- Joins an incoming cable bushing to the outgoing one of the same phase, inside a 12.47 kV cabinet. Three phases, 600 a year.
- The two bushings' stems are parallel and end in one plane, 146 mm apart sideways and 148 mm in height.
- Each stem has a flat copper shoulder 20 mm in diameter with an M10 stud. A 23 mm spring washer and a nut press the joint together.
- Each bushing can sit up to 1 mm off its place in any direction.
- Current: 200 A continuous; 10 kA for 0.17 s in a fault.
- The next phase's bar runs parallel, 208 mm away between centre lines. The bar is bare and live, so sharp points are unwelcome.
- Still air in a closed outdoor cabinet, up to 55 °C outside.

Both stems end in one plane, so the link can be a straight flat bar with no bends. I laser cut it from 25 × 4.76 mm copper and tin it, so that the bolted faces don't oxidise.

The holes are √(146² + 148²) = 207.9 mm apart. At 12 mm they leave an M10 stud 1 mm of room all round, which matches the 1 mm that each bushing may be off.

The full section is 119 mm², or 1.7 A/mm² at 200 A. Beside a hole, 13 × 4.76 = 62 mm² remains, or 3.2 A/mm², but only over a short length next to the thick stem. The fault puts 84 A/mm² through the full section, which warms it by 84² × 0.17 × 0.00002/0.0034 = 7 K. The steady temperature rise is to be tested.

A width of 25 mm also seats the 23 mm washer fully. The ends are round and the edges tumbled, which leaves no sharp corners on live metal and 183 mm between neighbouring bars.

The model, in FreeCAD:

```python
"""Loop bar."""

import math

import FreeCAD as App
import Part
from FreeCAD import Vector

BAR_W, BAR_T = 25, 4.76  # copper bar
CLEAR = {3: 3.4, 4: 4.5, 6: 6.6, 8: 9, 10: 11, 12: 13.5}  # clearance holes
WELL_PITCH = 292
WELL_ROW = 148


LOOP_L = math.hypot(WELL_PITCH / 2, WELL_ROW)


def link(long, wide, thick, hole):
    """A flat bar with round ends, from the hole at the origin along x."""
    r = wide / 2
    outline = Part.Wire([
        Part.LineSegment(Vector(0, -r, 0), Vector(long, -r, 0)).toShape(),
        Part.Arc(Vector(long, -r, 0), Vector(long + r, 0, 0), Vector(long, r, 0)).toShape(),
        Part.LineSegment(Vector(long, r, 0), Vector(0, r, 0)).toShape(),
        Part.Arc(Vector(0, r, 0), Vector(-r, 0, 0), Vector(0, -r, 0)).toShape(),
    ])
    bar = Part.Face(outline).extrude(Vector(0, 0, thick))
    for x in (0, long):
        bar = bar.cut(Part.makeCylinder(hole / 2, thick + 2, Vector(x, 0, -1)))
    return bar


def make_loop_bar():
    return link(LOOP_L, BAR_W, BAR_T, CLEAR[10] + 1)


result = make_loop_bar()
Part.show(result)
```
